- Insulates and holds an earth and four 24/48 V terminals before a transformer's core, carries a circuit board and retains the cover.
- Depths are from the panel, the rest from the core's middle.
- Core front: 53.5 mm. Two 4.2 mm screws emerge at x ±35, 28 mm below, to depth 62.5.
- Terminals: x −28.4, −15.2, −2, 11.2, 24.4. Screws 33 mm below; 6.8 mm heads end at depth 88.4.
- Bars: 1 mm thick, front at 77.5; head 9.9 mm wide, shank 3.2 mm, tail bent forward to 81.6.
- Cages: 8.6 mm wide, moving between depths 69.2 and 85.1. Wires enter from below.
- Board: back at 79; 2.9 mm screws at x −32.2 and 28.2, 13 mm below.
- Cover: floor 37.45 mm below at its catch slots, which start at depth 71.5, x ±37.4 and ±40.7; front wall at 91.2.
- Screwdriver push: 100 N on any terminal.
- Core about 105 °C. Moulds: two slides at most. 20,000 yearly.

A fitter's push must reach the core through a part that also insulates. Glass-filled PA6 V0 is stiff, withstands the warm core and resists flame.

- **Cells:** all five open downward, so bar, cage and screw drop in as one set. One slide cores the screw holes in the feet; the other forms the driver holes and the board's posts.
- **Arms:** one at each end, 1.8 × 9.5 mm before draft, which leaves 16 mm². Even alone, one carries 100 / 16 = 6 MPa in compression. Bending in the arms and the beam is still to be tested.
- **Feet:** 12 mm long, so the screws grip over 9 mm.
- **Front wall:** 2.3 mm thick with 5.2 mm holes. It keeps the 6.8 mm heads in and takes their thrust on loosening.
- **Bar seats:** grooves hold the head and a floor slot the shank. A further slot passes the tail.
- **Gaps between cells:** 1.2 mm wide, to lengthen the creepage path.
- **Cover hooks:** 1.6 mm thick. They bend 0.95 mm over 16.2 mm, a strain of 1.5 × 1.6 × 0.95 / 16.2² = 0.9%.

CAD program (CadQuery, mm):

```python
"""Lower carrier. Fitted upside down; two posts carry the link board, and slots let the bars' tails through."""

import cadquery as cq

DRAFT = 0.6
UNIT = 14
STACK = 36
CORE_BACK = 17.5
CORE_FRONT = CORE_BACK + STACK
CORE_HOLE_X, CORE_HOLE_Z = 2.5 * UNIT, 2 * UNIT
PITCH, FIRST_X, SCREW_Z = 13.2, -28.4, 33
LOWER_X = [FIRST_X + i * PITCH for i in range(5)]  # earth, 1, 3, 2, 4
SCREW_L = 8.5
HEAD_D = 6.8
HEAD_H = 2.4
BAR_FRONT = 77.5
BAR_T = 1
BAR_HEAD_W = 9.9
SHANK_W = 3.2
TAIL_W = 1.8
TAIL_END = 81.6
CAGE_W = 5.6
CAGE_H = 5.5
CAGE_L = 7
CAGE_T = 1.5
CAGE_R = 0.75
CAGE_LIFT = 3.5
GUARD_W = 4
CAGE_STEP = CAGE_L / 2 - CAGE_R - CAGE_T
FLOOR_Z, FLOOR_T, CARRIER_TOP, CARRIER_BACK, CARRIER_FRONT, CELL_W = 27.6, 1.5, 37.1, 68.9, 90.9, 12
LIP, LIP_HOLE = BAR_FRONT + SCREW_L + HEAD_H + 0.2, 5.2  # the wall that keeps the screws' heads
FOOT_D, FOOT_L, CARRIER_SCREW_D = 8.6, 12, 4.2
WALL = 1.8
FRONT_VENT = (71.5, 90.5)
SIDE_VENTS = [-40.7, -37.4, 37.4, 40.7]
HOOK_X, HOOK_W, HOOK_T = sum(SIDE_VENTS[2:]) / 2, 4.6, 1.6
BOARD_BACK = 79
POST_X = (-32.2, 28.2)
POST_Z = -13
POST_D = 6
POST_L = 8
BOARD_SCREW_D = 2.9


def both_sides(half):
    """A whole outline from its right half; a corner is (x, y)."""
    return half + [(-x, y) for x, y in reversed(half)]


FLOOR_TOP = FLOOR_Z + FLOOR_T


def front(depth):
    """The plane parallel to the panel at that depth."""
    return cq.Workplane("XZ", origin=(0, -depth, 0))


def level(z):
    """The horizontal plane at that height."""
    return cq.Workplane("XY", origin=(0, 0, z))


def carrier(places):
    """A beam of five clamp cells, on two arms whose feet are screwed to the core."""
    cage_back, cell, cradle = BAR_FRONT - BAR_T - CAGE_LIFT - CAGE_T - 0.1, CAGE_W + 2 * CAGE_T + 0.4, HEAD_D / 2 + 0.1
    catch, end = FRONT_VENT[0] + 0.3, CORE_HOLE_X - WALL + CELL_W / 2
    wing = HOOK_X + (HOOK_W + 0.3) / 2
    block = (
        level(FLOOR_Z)
        .polyline(
            both_sides(
                [
                    (wing, -CARRIER_FRONT),
                    (wing, -LIP),
                    (CORE_HOLE_X, -LIP),
                    (CORE_HOLE_X, -CORE_FRONT),
                    (CORE_HOLE_X - WALL, -CORE_FRONT),
                    (CORE_HOLE_X - WALL, -CARRIER_BACK),
                ]
            )
        )
        .close()
        .extrude(CARRIER_TOP - FLOOR_Z, taper=DRAFT)
    )

    x = CORE_HOLE_X - 1
    gusset = (  # gussets
        level(FLOOR_Z)
        .polyline([(x, -CORE_FRONT), (x - 5, -CORE_FRONT), (x - 10, -CARRIER_BACK - 1), (x, -CARRIER_BACK - 1)])
        .close()
        .extrude(FLOOR_T)
    )
    block = block.union(gusset).union(gusset.mirror("YZ"))

    feet = [(-CORE_HOLE_X, CORE_HOLE_Z), (CORE_HOLE_X, CORE_HOLE_Z)]
    block = block.union(front(CORE_FRONT).pushPoints(feet).circle(FOOT_D / 2).extrude(FOOT_L))
    block = block.cut(
        front(CORE_FRONT).pushPoints(feet).circle(0.4 * CARRIER_SCREW_D).extrude(FOOT_L - WALL, taper=DRAFT)
    )

    # Cells, and slots between them that lengthen the creepage
    cell_l = CAGE_LIFT + CAGE_H + 3 * CAGE_T + 0.5
    block = block.cut(
        level(CARRIER_TOP)
        .pushPoints([(x, -cage_back - cell_l / 2) for x in places])
        .rect(cell, cell_l)
        .extrude(FLOOR_TOP - CARRIER_TOP, taper=DRAFT)
    )
    stops = sorted([-end, *places, end])
    for left, right in zip(stops, stops[1:]):
        if right - left > CELL_W:
            block = block.cut(
                level(CARRIER_TOP)
                .center((left + right) / 2, -(cage_back + LIP) / 2)
                .rect(right - left - CELL_W, LIP - cage_back)
                .extrude(FLOOR_TOP - CARRIER_TOP, taper=DRAFT)
            )

    # Notches for the cages' guards, grooves for the bars' heads, slots for their shanks
    bars = [(x, BAR_T / 2 - BAR_FRONT) for x in places]
    block = block.cut(
        level(CARRIER_TOP)
        .pushPoints([(x, -cage_back) for x in places])
        .rect(GUARD_W + 0.6, 6)
        .extrude(SCREW_Z + CAGE_STEP - CARRIER_TOP)
    )
    block = block.cut(
        level(CARRIER_TOP)
        .pushPoints(bars)
        .rect(BAR_HEAD_W + 0.2, BAR_T + 0.1)
        .extrude(SCREW_Z + CAGE_STEP - CARRIER_TOP)
    )
    block = block.cut(level(FLOOR_Z).pushPoints(bars).rect(SHANK_W + 0.1, BAR_T + 0.1).extrude(FLOOR_T))

    # Cradles of the screws' heads; the wall before them takes the thrust of undoing
    corners = both_sides([(cradle, -cradle), (cradle + 0.1, 5)])
    profile = cq.Sketch().polygon([*corners, corners[0]]).vertices("<Y").fillet(HEAD_D / 2)
    head = front(LIP).placeSketch(profile).extrude(-4)
    for x in places:
        block = block.cut(head.translate((x, 0, SCREW_Z)))
    block = block.cut(
        front(CARRIER_FRONT)
        .pushPoints([(x, SCREW_Z) for x in places])
        .circle(LIP_HOLE / 2)
        .extrude(LIP - CARRIER_FRONT)
    )

    # Springy hooks, each with two barbs that catch in the cover's vent slots
    hook_y = -(catch + CARRIER_FRONT - 1) / 2
    block = block.union(
        level(CARRIER_TOP)
        .pushPoints([(-HOOK_X, hook_y), (HOOK_X, hook_y)])
        .rect(HOOK_W, CARRIER_FRONT - catch - 1)
        .extrude(-HOOK_T)
    )
    for x in SIDE_VENTS:
        block = block.union(
            cq.Workplane("YZ", origin=(x, -catch, CARRIER_TOP))
            .polyline([(0, 0), (0, 1.3), (-0.6, 1.3), (-3, 0)])
            .close()
            .extrude(0.55, both=True)
        )
    return block


places, posts = [-x for x in LOWER_X], [(-x, -POST_Z) for x in POST_X]
body = carrier(places)

web = FLOOR_Z + POST_Z + 0.3
post_profile = cq.Sketch().circle(POST_D / 2).push([(0, web / 2)]).rect(WALL, web).reset().clean()
post = front(BOARD_BACK - POST_L).placeSketch(post_profile).extrude(POST_L, taper=DRAFT)
for x, z in posts:
    body = body.union(post.translate((x, 0, z)))
body = body.cut(front(BOARD_BACK).pushPoints(posts).circle(0.4 * BOARD_SCREW_D).extrude(-POST_L))

tail_l = TAIL_END - BAR_FRONT + 0.2
body = body.cut(
    level(FLOOR_Z)
    .pushPoints([(x, -BAR_FRONT - tail_l / 2) for x in places])
    .rect(TAIL_W + 0.2, tail_l)
    .extrude(FLOOR_T)
)

result = body
```
